- A roller that stops a toothed belt from jumping on its drive pulley. It must not touch the belt in normal running.
- The roller's axis lies 25.8 mm from the pulley's. The belt's smooth back runs at 12.5 mm radius there, and its teeth are 1.2 mm deep.
- The pulley has flanges 27 mm in diameter, with 26.5 mm between them.
- The roller turns on two 6801 bearings (12 × 21 × 5 mm). Their inner rings sit on a fixed sleeve, each side of a collar 14 mm in diameter and 13.9 mm long.
- If a tooth starts to climb at the motor's peak, the belt pushes outward with about 86 N (238 N on a tooth flank sloped by 20°).
- Dry indoor air, with some belt dust.
- One per machine; 1,000 a year.

The gap to the belt has to be far less than a tooth's 1.2 mm, yet never nothing. With 13.3 mm from the roller's axis to the belt's back, a 26 mm roller leaves 0.3 mm.

At that diameter the roller reaches about 0.7 mm below the flanges' rims, so it must fit between them. I make it 24 mm long, with 1.25 mm free at each end.

The outer rings turn, so they are pressed in: each end has a 20.98 mm seat, 5 mm deep, that takes a bearing flush. Between the seats a 19 mm waist clears the sleeve's collar. The seats' floors are 14 mm apart against the collar's 13.9 mm, so the bearings aren't forced against each other. The wall over them is 2.5 mm, plenty for 86 N.

It is turned and bored in free-cutting steel and blackened. The outer edges have 0.5 mm chamfers.

The part in build123d (millimetres):

```python
"""Back idler."""

from build123d import *

LEAD_IN, BORE_EDGE = 0.5, 0.3
BEARING_6801 = (12, 21, 5)
IDLER_D = 26
IDLER_W = 24
IDLER_WAIST = 19
IDLER_SEAT_D = BEARING_6801[1] - 0.017  # the middle of N6, as the outer rings turn


def turned(profile, mode=Mode.ADD):
    """Revolves (radius, z) corners about z."""
    with BuildSketch(Plane.XZ) as section:
        Polygon(*profile, align=None)
    revolve(section.sketch, Axis.Z, mode=mode)


def both_ends(half):
    return half + [(r, -z) for r, z in reversed(half)]


def idler_seat():
    """(radius, z) from the roller's end to the waist between its bearings."""
    r, end, floor = IDLER_SEAT_D / 2, IDLER_W / 2, IDLER_W / 2 - BEARING_6801[2]
    return [(r + BORE_EDGE, end), (r, end - BORE_EDGE), (r, floor), (IDLER_WAIST / 2, floor)]


r, end = IDLER_D / 2, IDLER_W / 2
with BuildPart() as roller:
    turned(both_ends([(r, end - LEAD_IN), (r - LEAD_IN, end), *idler_seat()]))

result = roller.part
```
